A diving robot's control electronics need a carrier that also takes their heat to the sea. It sits in a tube of 104 mm bore and is fixed to one end cap, whose inner face is a ring from 82 to 105 mm in diameter with two M3 threads at y = ±45, 8 mm above the axis. That face is x = 0.

Above the carrier sit a computer of 15 W (76 x 56 x 24 mm, centred at x = 52) and a gyro unit of 3 W (44 x 44 x 30, at x = 119). Below it sit a 2 W network switch (44 x 68 x 12, at x = 119) and a circuit board of 72 x 56 mm at x = 54. Each module has two M3 threads in its foot, at these x and y (y to the left, seen from the cap): the computer at (28, -15) and (76, 15), the gyro unit at (101, -18) and (137, 18), the switch at (104, -29) and (134, 29). Hollows in the switch's foot take the heads of the gyro unit's screws. The board hangs on four M3 standoffs, pressed into 4.2 mm holes at x = 22 and 86, y = ±24. The carrier may reach to x = 144, where a ring holds it. Wires from the cap must get past it to both sides. The sea reaches 45 °C, and the computer's case must stay below 85 °C. 40 a year.

Heat decides the material. The way out is along the sheet to the cap, so I take 1050, which conducts about 225 W/mK, and not the stiffer 5052 at about 138.

The tray is 2 mm thick and 100 mm wide, just below the tube's axis. Its end is bent up into two ears, each 24 mm wide, that are screwed to the cap with thermal paste between. The 52 mm gap between them lets the wires through.

From the computer to the ears the drop is 20 × 40 / (0.225 × 200) = 18 K. Only the outer 9 mm of each ear lie on the cap's ring, so the heat crowds from 24 mm into 9, 16.5 on average, and the ears take 20 × 12 / (0.225 × 66) = 16 K. Paste 0.1 mm thick, at 1 W/mK on 220 mm², takes 20 × 0.1 / (0.001 × 220) = 9 K. By conduction alone that puts the computer near 88 °C in the warmest sea, 3 K over its limit, before the cap adds its share; in 5052 it would pass 105 °C.

What saves it is radiation: the modules' free faces, 0.0235 m², give the tube about 0.0235 × 7 × 30 = 5 W. The sheet then carries 15 W, which brings the computer to 45 + 43 × 15 / 20 = 77 °C. The aluminium cap adds about 7 K: 15 × 22 / (0.167 × 600) = 3 K along its rim, 22 mm deep, and 15 / (0.0095 × 400) = 4 K from its outer face to still water. So the computer comes to about 84 °C, only 1 K under its limit. That is a rough sum, and it remains to be tested before the batch is made. If the computer passes 85 °C, the sheet must be 3 mm thick, and the ring's slot 1 mm higher.

Laser cutting makes all the holes at once, and both ears are bent in one stroke. Black anodising helps the tray radiate to the tube; the ears are masked and stay bare for contact.

The model, in build123d:

```python
"""Control tray. Leads the modules' heat through its ears into the cap, and radiates it to the tube.
X = 0 is the tube's middle here: the cap's face, from which the brief measures x, lies at x = -78. Z = 0 is the tube's axis."""

from build123d import *

UP = (0, 0, 1)
FORE = (1, 0, 0)
SIDES = (-1, 1)  # right, left
BASE = (Align.CENTER, Align.CENTER, Align.MIN)
CLEAR = {3: 3.4, 4: 4.5, 5: 5.5, 6: 6.6, 8: 9}
SHEET = 3
HOUSING_HALF = 100
CAP_SPIGOT = 22
TRAY_T = 2
TRAY_TOP = -2
TRAY_HALF = 50
TRAY_END = 66
TRAY_EAR = 13
TRAY_SCREW = (45, 8)
CONTROL_WIRE_WAY = 52
SUPERVISOR_HOLES = (64, 48)
SUPERVISOR_X = -24


def corners(length, width, x=0, y=0):
    return [(x + a * length / 2, y + b * width / 2) for a in SIDES for b in SIDES]


def frame(origin, z=UP, x=None):
    return Location(Plane(origin, z_dir=z, x_dir=x or (UP if abs(z[0]) > 0.9 else FORE)))


def drilled(at, along, d, depth, **more):
    return {"at": list(at), "along": list(along), "d": d, "depth": depth, **more}


def drill(holes):
    """Cuts holes into the piece that is being built, those of one size together."""
    patterns = {}
    for h in holes:
        patterns.setdefault(tuple(h.get(k, 0) for k in ("d", "depth", "tap", "tap_depth", "ream", "countersink", "through")), []).append(frame(h["at"], h["along"]))
    for (d, depth, tap, tap_depth, ream, countersink, through), places in patterns.items():
        with Locations(*places):
            if tap or ream:
                Cylinder((tap or ream) / 2, tap_depth or depth - (0 if through else 0.5), align=BASE, mode=Mode.SUBTRACT)
            if not (through and (tap or ream)):
                Cylinder(d / 2, depth, align=BASE, mode=Mode.SUBTRACT)
            if countersink:
                Cone(countersink / 2, 0, countersink / 2, align=BASE, mode=Mode.SUBTRACT)


def rounded(*points):
    """A flat outline (x, y); a third number rounds that corner."""
    with BuildSketch() as outline:
        Polygon(*[p[:2] for p in points], align=None)
        for p in points:
            if len(p) > 2:
                fillet(outline.vertices().sort_by_distance((p[0], p[1], 0))[0], p[2])
    return outline.sketch


def rod(d, z0, z1, mode=Mode.ADD, at=((0, 0),)):
    with Locations(*[(x, y, z0) for x, y in at]):
        Cylinder(d / 2, z1 - z0, align=BASE, mode=mode)


COMPUTER, GYRO, SWITCH = ((76, 56, 24), (-26, 0), (48, 30)), ((44, 44, 30), (41, 0), (36, 36)), ((44, 68, 12), (41, 0), (30, 58))
module_screws = lambda module: [(module[1][0] + a * module[2][0] / 2, module[1][1] + a * module[2][1] / 2) for a in SIDES]


def sheet_section(points, t=SHEET, r=SHEET):
    """The section in XZ of sheet whose one face runs through these corners; the metal lies to the left. Bends have the inner radius r."""
    ways = [(Vector(b) - Vector(a)).normalized() for a, b in zip(points, points[1:])]
    near, far = [], []
    for k, p in enumerate(points):
        before, after = ways[max(k - 1, 0)], ways[min(k, len(ways) - 1)]
        turn = round(before.cross(after).Z)
        q = Vector(p) + Vector(UP).cross(before + after) * t / (1 + before.dot(after))
        near.append((*p, r + t * (turn > 0)) if turn else p)
        far.append((q.X, q.Y, r + t * (turn < 0)) if turn else (q.X, q.Y))
    return Plane.XZ * rounded(*near, *reversed(far))


TRAY_LINE = [(CAP_SPIGOT - HOUSING_HALF, TRAY_EAR), (CAP_SPIGOT - HOUSING_HALF, TRAY_TOP - TRAY_T), (TRAY_END, TRAY_TOP - TRAY_T)]
wire_way = CONTROL_WIRE_WAY
standoffs = corners(*SUPERVISOR_HOLES, SUPERVISOR_X)
modules = (COMPUTER, GYRO, SWITCH)

root, low = TRAY_LINE[1]
with BuildPart() as part:
    extrude(sheet_section(TRAY_LINE, TRAY_T, TRAY_T), TRAY_HALF, both=True)
    with BuildSketch(Plane.XY.offset(low)):  # way for the wires
        with Locations((root, 0)):
            RectangleRounded(2 * (-TRAY_END - root), wire_way, 3)
    extrude(amount=TRAY_EAR - low, mode=Mode.SUBTRACT)
    fillet(part.edges().filter_by(Axis.X).group_by(Axis.Z)[-1] + part.edges().filter_by(Axis.Z).group_by(Axis.X)[-1], 3)
    drill([drilled((root, s * TRAY_SCREW[0], TRAY_SCREW[1]), FORE, CLEAR[3], TRAY_T) for s in SIDES])
    rod(4.2, low, TRAY_TOP, Mode.SUBTRACT, standoffs)
    rod(CLEAR[3], low, TRAY_TOP, Mode.SUBTRACT, [p for module in modules for p in module_screws(module)])

result = part.part
```
